- Seals a track unit's flange to the floor of a window cleaning robot, against 2,500 Pa of suction below.
- Datum: track's middle; X toward the robot's outside, Y along the track, mm.
- Floor opening: X±12.2, Y±60.7, with a bay to X−25.3 between Y15.6 and 54.4.
- The flange lies 1.4 above the floor; its moulding draft raises the underside to 1.56 at X15.3 and to 1.58 at X−28.6. It reaches X±15.3 and Y±72, and X−28.6 beside the bay.
- Screw bosses stand in the way: 6.2 across at (±5.5, ±68) and (−31.8, 36); 5 across at (18.3, ±35.5); 7.6 across at (−19.3, −20).
- The floor may sag by 0.1 between screws.
- The left unit is a mirror image; one piece should serve both.
- Damp, some grease. 120,000 a year.

The gap is 1.4 mm, widens with the flange's draft to 1.58 mm and can open to 1.68 mm, so the seal must follow it with little force. Closed-cell foam 2 mm thick is squeezed by 0.6 mm, or 30 %, where the gap is narrowest, by 0.42 mm, or 21 %, where it is widest, and still by 0.32 mm, or 16 %, where the floor sags there. Closed cells keep air and water from passing through the foam itself.

The gasket is one closed loop, die-cut from sheet, so there is no joint to leak. Its inner edge follows the opening. The band is 3.2 mm wide, about all that the bosses leave: the nearest stands 0.1 mm from its edge, and the flange covers nearly the whole width.

Both faces are plain and the cut is square, so the piece can be turned over for the left unit. Outer corners are rounded to 2 mm.

The part in CadQuery (millimetres):

```python
"""Track gasket."""

import cadquery as cq

GASKET_T = 2
GASKET_W = 3.2
AXLE_X = 40
TUNNEL = 9.8
TUNNEL_R = 18.3
CASE_WALL = 2
CASE = TUNNEL + CASE_WALL
CASE_END = AXLE_X + TUNNEL_R + CASE_WALL
LID_Z = -24.9
LID_LEFT = 16
LID_RIGHT = 54


def track_window(margin, radius=0.6):
    """What the right track unit needs of the floor, with a margin round it."""
    outer, inner, lid = CASE + margin, -CASE - margin, LID_Z - margin
    end = CASE_END + margin
    corners = [(outer, -end), (outer, end), (inner, end), (inner, LID_RIGHT + margin),
               (lid, LID_RIGHT + margin), (lid, LID_LEFT - margin), (inner, LID_LEFT - margin), (inner, -end)]
    return cq.Workplane("XY").polyline(corners).close().extrude(GASKET_T).edges("|Z").fillet(radius)


def make_track_gasket():
    return track_window(0.4 + GASKET_W, radius=2).cut(track_window(0.4))


result = make_track_gasket()
```
